- Rear lid of a servo motor, over its plugs. It must keep out dust and jets (IP65) and be earthed through its seat.
- Datum: the shield's rear face, z = 0 on the shaft axis, z rearward, y up.
- The shield is about 129 mm square there, with a 119 mm opening and M4 threads 11 mm deep at (-57.5, 33) and every quarter turn.
- Its corners are cut in, by a flute for the M8 mounting screw at (-51.3, 51.3) and a channel for the M6 tie screw at (-37, 59), and so every quarter turn. The lid must leave both free for a tool from behind.
- A flat rubber gasket, 1.5 mm thick, lies between; it seals when squeezed by a fifth.
- Three mated plugs fill x = -28 to 23, y = 34 to 55 and end at z = 12. Their wires need 12 mm more to bend.
- A cap 42 mm across on the axis ends at z = 5.3.
- Room behind: up to z = 58. Load: knocks only.
- 6,000 pieces yearly.

Only the plugs need depth, so the lid is a low plate, 11 mm thick outside, with an oval dome over them. The dome is 72 by 49 mm and centred 35.5 mm above the shaft. Its inside reaches z = 25.2, which leaves 13 mm for the wires. Roof and dome are about 3 mm thick.

At 6,000 a year, pressure die casting in A380 gives these thin walls and leaves little to machine. Outer faces lean 1.5°, the dome 2° and the hollow 3°, so the dies part.

At each M4 screw the plate drops to a lug 6 mm thick, with a 7 mm foot under it, 1.2 mm high. The feet are faced and left bare. They stop the lid when the gasket is squeezed from 1.5 to 1.2 mm, a fifth, and they make the earth contact. The four screws alone locate the lid, which a flat gasket allows.

The model, in CadQuery:

```python
"""Motor cover."""

import math
import cadquery as cq

FRAME = 130
TIE = (-37, 59)  # a tie screw, in the lobe beside each corner
LOBE_R, CHANNEL_EDGE_R = 6, 2.6
FLUTE_FOOT, LEDGE_IN, LEDGE_OUT = 47.8, (-50.5, 40.3), 38  # the flute behind each mounting hole clears an M8 washer, ISO 7089
FLUTE_R, LEDGE_R, EDGE_R = 6, 10, 4
COVER_SCREW = (-57.5, 33)  # in the ledge
SCREW_HOLE = {3: 3.4, 4: 4.5, 5: 5.5}
SHIELD_L = 50
SHIELD_DRAFT = 0.7
INNER_DRAFT = 1.5
CAST_R = 1.5
GASKET_GAP = 1.2
FOOT_D = 7
COVER_T, COVER_LUG_T, NOTCH_R, COVER_EDGE_R = 11, 6, 4.5, 1.5
COVER_WALL = 3
COVER_SCREW_SIZE = (4, 16)
COVER_ROOM = [(24.5, 60.5, 3), (-26.5, 60.5, 3), (-26.5, 47.5, 8), (-37.5, 47.5, 3), (-49, 36, 3), (-49, 24.5, 8)]  # a quarter of its hollow
DOME_W, DOME_H, DOME_Y, DOME_L, DOME_DRAFT, DOME_R = 72, 49, 35.5, 16, 2, 4


def turn(point, degrees):
    """The point turned about the shaft; a third value, a corner's radius, stays."""
    c, s = math.cos(math.radians(degrees)), math.sin(math.radians(degrees))
    return (point[0] * c - point[1] * s, point[0] * s + point[1] * c, *point[2:])


def around(point, count, start=0):
    return [turn(point, start + 360 * k / count) for k in range(count)]


def lean(depth, degrees):
    return depth * math.tan(math.radians(degrees))


def rounded(corners):
    """A closed wire through corners (x, y) or (x, y, radius)."""
    points = [cq.Vector(c[0], c[1], 0) for c in corners]
    face = cq.Face.makeFromWires(cq.Wire.makePolygon(points, close=True))
    for x, y, radius in (c for c in corners if len(c) == 3):
        corner = cq.Vector(x, y, 0)
        vertex = min(face.Vertices(), key=lambda v: (v.Center() - corner).Length)
        face = face.fillet2D(radius, [vertex])
    return face.outerWire()


COVER_SCREWS = around(COVER_SCREW, 4)


def frame_corners():
    """The frame's outline: in each quarter a lobe round the tie screw, the flute and a ledge."""
    side = TIE[0] - LOBE_R
    quarter = [(side, FRAME / 2, LOBE_R), (side, FLUTE_FOOT, FLUTE_R), (*LEDGE_IN, LEDGE_R), (-FRAME / 2, LEDGE_OUT, EDGE_R)]
    return [turn(c, 90 * k) for k in range(4) for c in quarter]


def channelled_corners():
    """The outline behind the tie screws' heads, where a channel with blended edges takes each lobe's place."""
    (x, y), r = TIE, LOBE_R
    quarter = [(x + r, FRAME / 2, CHANNEL_EDGE_R), (x + r, y - r, r), (x - r, y - r, CHANNEL_EDGE_R), *frame_corners()[1:4]]
    return [turn(c, 90 * k) for k in range(4) for c in quarter]


def rear_outline():
    """That outline as the draft leaves it at the shield's rear end."""
    outline = cq.Workplane("XY").newObject([rounded(channelled_corners())]).toPending()
    return outline.offset2D(-lean(SHIELD_L, SHIELD_DRAFT))


def notches(r):
    """Four notches round the cover's screws, open to the rim."""
    x, y = COVER_SCREW
    notch = [(x + r, y - r, r), (x + r, y + 3 * r), (x - 3 * r, y + 3 * r), (x - 3 * r, y - r)]
    wires = [rounded([turn(c, 90 * k) for c in notch]) for k in range(4)]
    return cq.Workplane("XY").newObject(wires).toPending()


def feet(screws):
    tip_r = FOOT_D / 2 - lean(GASKET_GAP, 2 * INNER_DRAFT)
    foot = cq.Solid.makeCone(FOOT_D / 2, tip_r, GASKET_GAP, cq.Vector(0, 0, 0), cq.Vector(0, 0, -1))
    return cq.Workplane("XY").pushPoints(screws).eachpoint(lambda loc: foot.moved(loc))


def cover_casting():
    """The cover without its screw holes. z = 0 lies on the squeezed gasket, 1.2 mm behind the shield's rear face."""
    roof = COVER_T - COVER_WALL
    cover = rear_outline().extrude(COVER_T, taper=INNER_DRAFT).faces(">Z").edges().fillet(COVER_EDGE_R)

    # the dome over the plugs
    dome = (
        cq.Workplane("XY", origin=(0, DOME_Y, COVER_T))
        .slot2D(DOME_W, DOME_H)
        .extrude(DOME_L, taper=DOME_DRAFT)
        .faces(">Z").edges().fillet(DOME_R)
    )
    cover = cover.union(dome)
    dome_foot = cover.faces("|Z").faces(">Z[1]").val().innerWires()[0]
    cover = cover.newObject(dome_foot.Edges()).fillet(CAST_R)

    notch = notches(NOTCH_R).extrude(COVER_T - COVER_LUG_T, taper=-2 * INNER_DRAFT)
    cover = cover.cut(notch.translate((0, 0, COVER_LUG_T)))

    room = (
        cq.Workplane("XY")
        .newObject([rounded([turn(c, 90 * k) for k in range(4) for c in COVER_ROOM])])
        .toPending()
        .extrude(roof, taper=2 * INNER_DRAFT)
        .faces(">Z").edges().fillet(CAST_R)
    )
    hollow = (
        cq.Workplane("XY", origin=(0, DOME_Y, 0))
        .slot2D(DOME_W - 2 * COVER_WALL + 1, DOME_H - 2 * COVER_WALL + 1)
        .extrude(roof + DOME_L, taper=DOME_DRAFT)
        .faces(">Z").edges().fillet(CAST_R)
    )
    return cover.cut(room).cut(hollow).union(feet(COVER_SCREWS))


result = (
    cover_casting()
    .copyWorkplane(cq.Workplane("XY", origin=(0, 0, COVER_LUG_T)))
    .pushPoints(COVER_SCREWS)
    .hole(SCREW_HOLE[COVER_SCREW_SIZE[0]], COVER_LUG_T + GASKET_GAP)
)
```
